Design the upper shank link of a walking exoskeleton. Zero is the knee axis, at the seam to the thigh; outward and up are positive.

- Gear output: 40 mm spigot with its face at 0, M5 threads at radius 14.5 every 60°, two 6 mm holes at radius 15, on the horizontal, for pins that are pressed into this link. The bearing's inner ring, 40 to 52 mm, ends at +2 and must be clamped.
- Limiter: an arc at radii 40.5 to 49, from −7 to 0. Stop faces are needed at ±130° from the top.
- Thigh: a round plate of radius 49 from 0 outward, and its cover of radius 52.5 from +1; this link swings past both. A 58 mm opening in the plate leads to the bearing.
- Lower link: a bar 43.9 wide with its back at −8, set by hand ±20 mm. Its 6.5 x 91 mm slot is centred at −162.5. Its skin comes up to −205.
- Calf cuff: M5 screws at (±12, −132) and (±12, −168), from inboard.
- Skin: M3 screws at (±24, 24), (±15.5, −95), (±15.5, −195).

Loads: 90 Nm about the axis, 100 Nm sideways. Stay outboard of −19. Ten a year.

Sideways bending governs, so the arm is a shallow trough milled from 30 mm 7075 plate: a floor 58 mm wide and 10 thick, with two 7 mm rails rising 16 mm above it. The rails stand 44 mm apart and also guide the sliding bar. Their upper ends are cut down to 7 mm and form the limiter's lugs. That low stretch is the weakest section, at about 95 MPa under 100 Nm.

A 46 mm boss rises to +2 and presses on the bearing's inner ring. Its 40.03 mm pilot is 0.2 mm deeper than the spigot's face, so the screws clamp the ring itself. The pins' holes are reamed; 90 Nm puts 3 kN on each pin. Smaller holes behind let them be driven out.

Two M6 threads, 45 mm apart, take the clamp screws, which meet the slot's ends at ±20 mm. The arm ends at −203, 2 mm clear of the lower skin. A 54 x 20 mm window lightens the floor.

CAD program (FreeCAD, mm):

```python
"""Shank arm."""

import FreeCAD as App
import Part
from FreeCAD import Vector
from math import cos, radians, sin, sqrt

LINK_STEP = 8
TRAVEL = 20  # of each telescope, either way
CLEAR = {2: 2.4, 2.5: 2.9, 3: 3.4, 4: 4.5, 5: 5.5, 6: 6.6, 8: 9}
LEAD_IN = 0.4
PRESS, REAMING = 0.03, 0.3  # a reamed hole under its pin, and the drill under the reamer
PRESSER_GAP = 0.2  # left beside the ring of a crossed-roller bearing, so that the screws clamp the ring itself


def clock(r, angle):
    """A point at radius r, so many degrees from straight up toward +X."""
    return (r * sin(radians(angle)), r * cos(radians(angle)))


def ring(r, count, first=0):
    return [clock(r, first + 360 * k / count) for k in range(count)]


def pairs(*points):
    """Each point and its mirror image across X = 0."""
    return [(side * x, y) for x, y in points for side in (1, -1)]


ROLLER_BORE = 40
ROLLER_Z = 2
HEAD_R = 49
LUG_ANGLE = 130
ARM_W, ARM_IN, ARM_FACE, LUG_TOP, LUG_R, RAIL_TOP, RAIL_R = 58, -18, -LINK_STEP, -1, 40, 8, 55
BOSS_D, OUTPUT_SCREW_Z, OUTPUT_HEAD_D = 46, -12.5, 9.5
OUTPUT_SCREWS = ring(14.5, 6)
OUTPUT_DOWELS = ring(15, 2, 90)
DOWEL_D = 6
SHANK_WINDOW = (-88, 54)
WINDOW_W = 20
SLIDER_W = 44
CLAMP_END = 18
CLAMP_PITCH = 45
SHANK_COVER = 250  # from the joint above to the cover's end
SLEEVE_LAP = TRAVEL + 5
SHANK_ARM = SHANK_COVER - SLEEVE_LAP - TRAVEL - 2
BLOCK_Y = -150
CUFF_SCREWS = pairs((12, BLOCK_Y + 18), (12, BLOCK_Y - 18))


def cylinders(points, d, z0, z1):
    """Round holes or bosses along Z from z0 to z1."""
    return [Part.makeCylinder(d / 2, z1 - z0, Vector(x, y, z0)) for x, y in points]


def prism(edges, z0, z1):
    face = Part.Face(Part.Wire(edges))
    face.translate(Vector(0, 0, z0))
    return face.extrude(Vector(0, 0, z1 - z0))


def sector(start, end, z0, z1, r=100):
    points = [(0, 0), *[clock(r, start + (end - start) * k / 4) for k in range(5)], (0, 0)]
    return prism(Part.makePolygon([Vector(x, y, 0) for x, y in points]).Edges, z0, z1)


def keyhole(r, width, length, blend, corner, z0, z1):
    """A round head with a bar that runs to y = -length."""
    x = width / 2
    center = Vector(x + blend, -sqrt((r + blend) ** 2 - (x + blend) ** 2), 0)
    on_head = center * (r / (r + blend))
    on_bar = Vector(x, center.y, 0)
    toward = (on_head - center) + (on_bar - center)
    middle = center + toward * (blend / toward.Length)
    bar_end = Vector(x, corner - length, 0)
    inset = corner * (1 - sqrt(0.5))
    corner_middle = Vector(x - inset, inset - length, 0)
    end = Vector(x - corner, -length, 0)

    def flip(v):
        return Vector(-v.x, v.y, v.z)

    edges = [
        Part.Arc(flip(on_head), Vector(0, r, 0), on_head),
        Part.Arc(on_head, middle, on_bar),
        Part.LineSegment(on_bar, bar_end),
        Part.Arc(bar_end, corner_middle, end),
        Part.LineSegment(end, flip(end)),
        Part.Arc(flip(end), flip(corner_middle), flip(bar_end)),
        Part.LineSegment(flip(bar_end), flip(on_bar)),
        Part.Arc(flip(on_bar), flip(middle), flip(on_head)),
    ]
    return prism([edge.toShape() for edge in edges], z0, z1)


ORIGIN = [(0, 0)]


def arm_outline(length, z0, z1):
    return keyhole(HEAD_R, ARM_W, length, 8, 3, z0, z1)


def arm_rails(length, r, z0, z1):
    """Two rails, from the radius r on, that guide the slider and stiffen the arm; their low upper ends are the lugs that meet the limiter."""
    rails = arm_outline(length, z0, z1)
    rails = rails.cut(Part.makeCylinder(r, z1 - z0 + 2, Vector(0, 0, z0 - 1)))
    rails = rails.cut(sector(-LUG_ANGLE, LUG_ANGLE, z0 - 1, z1 + 1))
    return rails.cut(Part.makeBox(SLIDER_W, 3 * length, z1 - z0 + 2, Vector(-SLIDER_W / 2, -1.5 * length, z0 - 1)))


def arm_window(y, length, z0, z1):
    r = WINDOW_W / 2
    low, high = y - length / 2 + r, y + length / 2 - r
    edges = [
        Part.LineSegment(Vector(r, low, 0), Vector(r, high, 0)),
        Part.Arc(Vector(r, high, 0), Vector(0, high + r, 0), Vector(-r, high, 0)),
        Part.LineSegment(Vector(-r, high, 0), Vector(-r, low, 0)),
        Part.Arc(Vector(-r, low, 0), Vector(0, low - r, 0), Vector(r, low, 0)),
    ]
    return prism([edge.toShape() for edge in edges], z0, z1)


def clamp_screws(length):
    return [(0, CLAMP_END - length), (0, CLAMP_END + CLAMP_PITCH - length)]


def cover_screws(length):
    return pairs((24, 24), (15.5, -95), (15.5, 8 - length))


ARM_DOWEL_DEPTH, ARM_DOWEL_DRILLED = DOWEL_D + 1, DOWEL_D + 2.5
length = SHANK_ARM
window = SHANK_WINDOW

arm = arm_outline(length, ARM_IN, ARM_FACE)
arm = arm.fuse(arm_rails(length, LUG_R, ARM_FACE, LUG_TOP))
arm = arm.fuse(arm_rails(length, RAIL_R, ARM_FACE, RAIL_TOP))
arm = arm.fuse(cylinders(ORIGIN, BOSS_D, ARM_FACE, ROLLER_Z)[0])  # clamps the bearing's inner ring
arm = arm.removeSplitter()
arm = arm.cut(cylinders(ORIGIN, ROLLER_BORE + 0.03, -PRESSER_GAP, ROLLER_Z))  # pilot for the output carrier
pilot_r = (ROLLER_BORE + 0.03) / 2
arm = arm.cut(Part.makeCone(pilot_r, pilot_r + LEAD_IN, LEAD_IN, Vector(0, 0, ROLLER_Z - LEAD_IN)))
arm = arm.cut(arm_window(*window, ARM_IN, ARM_FACE))
arm = arm.cut(cylinders(OUTPUT_SCREWS, CLEAR[5], ARM_IN, 0))
arm = arm.cut(cylinders(OUTPUT_SCREWS, OUTPUT_HEAD_D, ARM_IN, OUTPUT_SCREW_Z))
arm = arm.cut(cylinders(OUTPUT_DOWELS, DOWEL_D - PRESS, -ARM_DOWEL_DEPTH, 0))
arm = arm.cut(cylinders(OUTPUT_DOWELS, DOWEL_D - REAMING, -ARM_DOWEL_DRILLED, 0))
arm = arm.cut(cylinders(OUTPUT_DOWELS, CLEAR[3], ARM_IN, 0))  # lets the dowels be driven out
for points, thread in ((clamp_screws(length), 6), (CUFF_SCREWS, 5), (cover_screws(length), 3)):
    arm = arm.cut(cylinders(points, thread, ARM_IN, ARM_FACE))

result = arm.removeSplitter()
Part.show(result)
```
